We need the skin for the upper right side of a washing robot's cabinet, 20 a year. Datum: y back from the cabinet's front edge, z up from the floor, x from the middle.

It lies against a steel plate whose outer face is at x = 263. The front panel leans back 15° below (0, 830) and ends at x = 229.5; the corner between is ours, with a radius of 35. The back panel starts at y = 420.5, the lower panel ends at z = 540. Above, a basin rim climbs from (−60, 760) to (45, 884), then by 1 in 5, with a radius of 40 between the two slopes and a skin 4 thick under it.

M4 screws reach the plate at (410, 580) and (410, 900), and the M4 studs of the housing's standoffs, 7 across flats, at (123, 726), (131, 867.5), (263, 905.2) and (367, 726). A gear 93 across, with its middle at (210, 845), stands outside the panel at x = 285 to 297, and the panel is put on over it; the flange of its bearing, 84 across, stands in the panel's plane. Its motor, a circuit board and a cable grommet lie within y 146 to 327, z 568 to 833, and the panel must pass over them too. A housing covers y 112 to 378 up to its sloping top, which climbs from z = 888 to 938. Splashes; must be earthed.

This is a cover that also closes a leaning corner, so I want a sheet that rolls easily, doesn't rust and stays light. That gives 2 mm aluminium 5052, laser-cut flat, rolled to the 35 mm corner and painted. Its outside then stands at x = 265.

One large window, from y = 134 to 350, clears motor and board and lies wholly under the housing, so its edge is never seen. The gear needs a little more at the top: a 97 mm circle leaves 2 mm round its teeth. At least 4 mm of metal remains between the window and the nearest screw holes, which is enough because the housing's standoffs clamp the sheet there.

The edges stop 0.5 mm from the front panel and 1 mm from the back panel and the rim. The six holes are 4.5 mm for M4, and the metal under the heads at the rear edge stays bare for earthing.

CAD program (FreeCAD, mm):

```python
"""Right upper panel."""

import math

import FreeCAD as App
import Part
from FreeCAD import Vector

X = Vector(1, 0, 0)
CLEAR = {4: 4.5}  # clearance holes of metric screws


def outline(x, corners):
    """A face across X at `x`, through corners (y, z) or (y, z, radius)."""
    points = [Vector(x, c[0], c[1]) for c in corners]
    count, edges, ends = len(corners), [], []
    for k, corner in enumerate(corners):
        at, radius = points[k], corner[2] if len(corner) > 2 else 0
        if not radius:
            ends.append((at, None, at))
            continue
        back = (points[k - 1] - at).normalize()
        on = (points[(k + 1) % count] - at).normalize()
        half = back.getAngle(on) / 2
        leg = radius / math.tan(half)
        crown = at + (back + on).normalize() * (radius / math.sin(half) - radius)
        ends.append((at + back * leg, crown, at + on * leg))
    for k, (start, crown, end) in enumerate(ends):
        if crown is not None:
            edges.append(Part.Arc(start, crown, end).toShape())
        edges.append(Part.LineSegment(end, ends[(k + 1) % count][0]).toShape())
    return Part.Face(Part.Wire(edges))


half_width, front_r = 265, 35
rim_line = [(-60, 760), (45, 884, 40), (760, 1027)]  # y, z and radius of the rim seen from the side
basin_wall = 4
front_top, seam_z, front_lean = 830, 540, 15  # the front leans back from the rim to the seam, to let the chair in
lean = math.radians(front_lean)
front_y = (front_top - seam_z) * math.tan(lean)
axis_y, axis_z = 210, 845  # the swing axis, through the ears

housing_screws = [(123, 506), (123, 726), (131, 867.5), (263, 905.2), (367, 726), (367, 506)]
panel_t = 2
panel_gap = 1
back_seam_y = 420
side_screws_y = back_seam_y - 10
upper_screw_zs = (580, 900)
drive_window = [(134, 565, 15), (350, 565, 15), (350, 912, 25), (134, 877, 30)]
wheel_way = 97  # the panel passes over the swing wheel

# the top edge runs below the rim by the basin wall and a gap
drop = basin_wall + panel_gap
rim_points = [Vector(0, p[0], p[1]) for p in rim_line]
rim_front = (rim_points[1] - rim_points[0]).normalize()
rim_back = (rim_points[2] - rim_points[1]).normalize()
top_corner = rim_points[1] + (rim_back - rim_front) * (drop / rim_front.cross(rim_back).Length)
top_r = rim_line[1][2] - drop

# the rounded front corner follows the leaning front
up = Vector(0, -math.sin(lean), math.cos(lean))
front = Vector(0, -math.cos(lean), -math.sin(lean))
corner_at = Vector(half_width - front_r, front_y, seam_z) - front * front_r


def corner_end(point, along):
    """Where the corner's axis meets the plane through `point` along X and `along`,
    and the corner's end face there, square to its skin and wider than the sheet."""
    normal = X.cross(along)
    centre = corner_at + up * ((point - corner_at).dot(normal) / up.dot(normal))
    rise = up * (-front_r * front.dot(normal) / up.dot(normal))
    arcs = []
    for r in (front_r - 5, front_r + 3):
        ellipse = Part.Ellipse(centre + front * r + rise, centre + X * r, centre)
        arcs.append(ellipse.toShape(math.radians(-10), math.radians(100)))
    return centre, Part.makeRuledSurface(arcs[0], arcs[1])


bottom_z = seam_z + 0.8
back_y = back_seam_y - 0.5
low, low_end = corner_end(Vector(0, 0, bottom_z), Vector(0, 1, 0))
high, high_end = corner_end(top_corner, rim_front)

# front corner
start = corner_at - up * 20
inner_r = front_r - panel_t
diagonal = (front + X).normalize()
profile = Part.Wire([
    Part.Arc(start + front * front_r, start + diagonal * front_r, start + X * front_r).toShape(),
    Part.LineSegment(start + X * front_r, start + X * inner_r).toShape(),
    Part.Arc(start + X * inner_r, start + diagonal * inner_r, start + front * inner_r).toShape(),
    Part.LineSegment(start + front * inner_r, start + front * front_r).toShape(),
])
corner = Part.Face(profile).extrude(up * 360)
corner = corner.cut(low_end.extrude(up * -60)).cut(high_end.extrude(up * 60))

# flat side
back_top_z = top_corner.z + (back_y - top_corner.y) * rim_back.z / rim_back.y
side = outline(half_width, [
    (low.y, low.z),
    (back_y, bottom_z),
    (back_y, back_top_z),
    (top_corner.y, top_corner.z, top_r),
    (high.y, high.z),
]).extrude(X * -panel_t)

panel = side.fuse(corner).removeSplitter()

# drive window, wheel way and screw holes
panel = panel.cut(outline(half_width - 5, drive_window).extrude(X * 10))
holes = [(axis_y, axis_z, wheel_way)]
holes += [(side_screws_y, z, CLEAR[4]) for z in upper_screw_zs]
holes += [(y, z, CLEAR[4]) for y, z in housing_screws if z > seam_z]
for y, z, d in holes:
    panel = panel.cut(Part.makeCylinder(d / 2, panel_t + 2, Vector(half_width + 1, y, z), Vector(-1, 0, 0)))

result = panel
Part.show(result)
```
